Design the last, innermost stage of a telescopic lifting column; 300 are needed a year. It carries the table top. Heights are from the mouth of the tube round it, with the lift down.

- Surrounding tube: bore 47 x 42.5, corner radius 14.5. Keep 1 mm between metal and metal.
- Travel: 200.5 up. Guide pads sit in that tube's mouth at -4.5, and four more on this part's outer corners, each with a 5 mm peg.
- A round nut, 36.5 across and centred 2 forward of the axis, stands inside up to -201. Below -257 its ears block the way.
- The lifting nut's two ears, 37.2 across, meet this part at -196.2. Screw heads of 5.5 mm on the same line 2 forward of the axis carry up to 610 N.
- The top's head piece, 41.7 x 37.2, enters from above; its shoulder is at +29.5 and its two 3 mm pins, one on each side and 2 forward of the axis, at +24.5.
- Bending: 45 N m fore and aft.

Outside and inside are both nearly fixed. A 1 mm gap in the surrounding bore gives 45 x 40.5 mm outside, and the 36.5 mm nut must pass within. A wall of 1.5 mm leaves 37.5 mm, half a millimetre each side. A constant section like this is an extrusion: 6061-T6, sawn, drilled and coated.

It runs from -256 to +29.5, so 285.5 mm long. The foot stops just above the blocked zone, because every millimetre there is overlap at full height: 55.5 mm, or 46.5 between pad rows.

Overall bending is mild; the pads' local push on the corners must be tested. The section modulus is about 2,380 mm³, so 45 N m gives 19 MPa against a yield of 240. The 5.5 mm screw heads sit close to the neutral axis; each presses with 305 / (5.5 x 1.5) = 37 MPa.

The outer corners have a 16 mm radius. Four 5 mm holes for the pads' pegs sit 4.5 mm above the foot, and two 3 mm holes near the top take the head's pins.

The part in CadQuery (millimetres):

```python
"""Inner tube. z runs up the column's axis from the floor, with the lift down: the mouth of the tube round it is at 388.5. x points forward."""

import math
import cadquery as cq


def sin(degrees):
    return math.sin(math.radians(degrees))


def cos(degrees):
    return math.cos(math.radians(degrees))


STAGES = 3  # three tubes slide in the outer one; their steps show
TUBE, TUBE_WALL, TUBE_STEP = (60, 55.5, 16), 1.5, 2.5  # all four have the same corners, so the same pads fit every stage
TUBE_FOOT, TUBE_TOP = (120.5, 121, 126.5, 132.5), (387, 388, 388.5, 418)
GLIDE_EDGE = 4.5
GLIDE_PEG = 5
PIN_D = 3
SCREW_X = 2
NUT_FOOT = (121, 126.5, 188)
EAR_H = (5, 5, 8.5)
EAR_SCREW = (5.5, 3, 5)
HEAD_PIN_Z = 413
SOCKET_PIN_Z = 141
HOME_Z = 141


def tube_size(stage, inset=0):
    step = stage * TUBE_STEP + inset
    return (TUBE[0] - 2 * step, TUBE[1] - 2 * step, TUBE[2] - inset)


def tube_bar(stage, inset=0):
    long, wide, r = tube_size(stage, inset)
    return (
        cq.Workplane("XY", origin=(0, 0, TUBE_FOOT[stage]))
        .rect(long, wide)
        .extrude(TUBE_TOP[stage] - TUBE_FOOT[stage])
        .edges("|Z")
        .fillet(r)
    )


def cross_hole(x, z, d=PIN_D):
    """A pin's hole across the column."""
    return cq.Workplane("XZ", origin=(x, 0, z)).circle(d / 2).extrude(TUBE[1], both=True)


EAR_Z = [foot + high / 2 for foot, high in zip(NUT_FOOT, EAR_H)]
TUBE_HOLES = [[(SOCKET_PIN_Z, PIN_D)], [(EAR_Z[0], PIN_D)], [(EAR_Z[1], PIN_D)], [(EAR_Z[2], EAR_SCREW[0]), (HEAD_PIN_Z, PIN_D)]]


def tube_corners(stage, z):
    """At the centres of a tube's corners, facing out along the diagonal."""
    long, wide, r = tube_size(stage)
    return [
        cq.Plane(
            origin=(math.copysign(long / 2 - r, cos(a)), math.copysign(wide / 2 - r, sin(a)), z),
            xDir=(0, 0, 1),
            normal=(cos(a), sin(a), 0),
        )
        for a in (45, 135, 225, 315)
    ]


def foot_places(stage):
    return tube_corners(stage, TUBE_FOOT[stage] + GLIDE_EDGE) * (stage > 0)


def mouth_places(stage):
    """The white ends of these pads' pegs show under each step"""
    return tube_corners(stage, TUBE_TOP[stage] - GLIDE_EDGE) * (stage < STAGES)


HOME_HOLE = 9
stage = 3

tube = tube_bar(stage).cut(tube_bar(stage, TUBE_WALL))
for z, d in TUBE_HOLES[stage]:
    tube = tube.cut(cross_hole(SCREW_X, z, d))
if stage == 0:
    tube = tube.cut(cq.Workplane("YZ", origin=(0, 0, HOME_Z)).circle(HOME_HOLE / 2).extrude(-TUBE[0]))
for at in foot_places(stage) + mouth_places(stage):
    tube = tube.cut(cq.Workplane(at).circle(GLIDE_PEG / 2).extrude(2 * TUBE[2]))

result = tube
```
